Totes of up to 50 kg slide lengthwise into a robot's fork and have to end up centred.

Needed: a wear strip for each side of the fork, 600 a year.
- The tote is 400 mm wide at its rim and 396 at the strip's height. It arrives up to 10 mm off centre.
- Once inside, it may have 3 to 8 mm of play to each side of its rim's width.
- The strips sit on painted sheet walls, 2.5 thick, at 211 mm from the fork's middle. The walls are 440 long and 60 high.
- Each wall has three holes for M4 screws, in its middle and 170 to either side, 37 below its upper edge.
- Totes pass in both directions, and nothing may catch on them.
- Pushing a 50 kg tote sideways takes about 150 N.
- Fitters replace the strips on site.

A tote rubs along this strip at every move, so it is polyethylene, which slides well and doesn't scratch the tote. A plain section needs no tool: it is sawn from 6 mm sheet, 30 high and 440 long.

With 6 mm on each wall, the faces stand 410 apart and leave 5 mm to each side of a 400 tote. Both ends are sawn at a slant that drops the full 6 mm over 10.4 mm. A tote that is 10 off centre has its side at 208, inside the wall's 211, so it meets the slant and not a square end.

Three countersunk M4 screws hold the strip. Their heads are about 2.5 high. Flush heads keep out of the tote's way only while the strip is new: the first wear leaves steel standing proud against the tote. So the countersinks go 1 mm deeper, which makes them 11 across at the face. That leaves 2.5 of plastic under the heads, and the strip is replaced before it has worn by 1 mm. The strip is the same from end to end, so it fits either side.

The part in build123d (millimetres):

```python
"""Guide. Its origin is in the back face, which lies on the wall, at the middle screw hole; x runs along the fork, z points up and the tote rubs on the -y face."""

import math
from build123d import *

UP = (0, 0, 1)
EAST = (1, 0, 0)
BACK = (0, 1, 0)
CLEAR = {3: 3.4, 4: 4.5, 5: 5.5, 6: 6.6, 8: 9, 10: 11, 12: 13.5}  # ISO 273, medium
HOUSING_X = 232
LEDGE_X = -208
GUIDE = (6, 30)
GUIDE_FLARE = 60
GUIDE_SCREWS = (-170, 0, 170)
GUIDE_SUNK = 1  # the screw heads lie this far below the rubbing face, which wears


def slope(degrees):
    return math.tan(math.radians(degrees))


def at(point, way=UP, x=None):
    """A place whose z points along way."""
    x = x or (BACK if abs(way[0]) > 0.9 else Vector(EAST) - Vector(way) * way[0])
    return Plane(point, x, way).location


def boss(d, spots, way, length, mode=Mode.ADD):
    with Locations(*[at(spot, way) for spot in spots]):
        Cylinder(d / 2, length, align=(Align.CENTER, Align.CENTER, Align.MIN), mode=mode)


def bore(d, spots, way, depth):
    boss(d, spots, way, depth, Mode.SUBTRACT)


def cone(d, spots, way, depth):
    with Locations(*[at(spot, way) for spot in spots]):
        Cone(d / 2, 0, depth, align=(Align.CENTER, Align.CENTER, Align.MIN), mode=Mode.SUBTRACT)


def sink(d, spots, way, depth, sunk=0):
    """Clearance hole with the countersink of ISO 10642, whose head lies sunk below the face."""
    bore(CLEAR[d], spots, way, depth)
    cone(2.24 * d + 2 * sunk, spots, way, 1.12 * d + sunk)


def outline(points, radius=0, mode=Mode.ADD):
    with BuildSketch(mode=Mode.PRIVATE) as shape:
        turning = sum(a[0] * b[1] - a[1] * b[0] for a, b in zip(points, [*points[1:], points[0]]))
        Polygon(*(points if turning > 0 else points[::-1]), align=None)
        if radius:
            fillet(shape.vertices(), radius)
    add(shape.sketch, mode=mode)


(thick, high), half = GUIDE, (HOUSING_X - LEDGE_X) / 2
flare = thick * slope(GUIDE_FLARE)
with BuildPart() as part:
    with BuildSketch():
        outline([(-half, 0), (half, 0), (half - flare, -thick), (flare - half, -thick)])
    extrude(amount=high / 2, both=True)
    sink(4, [(x, -thick, 0) for x in GUIDE_SCREWS], BACK, thick, GUIDE_SUNK)

result = part.part
```
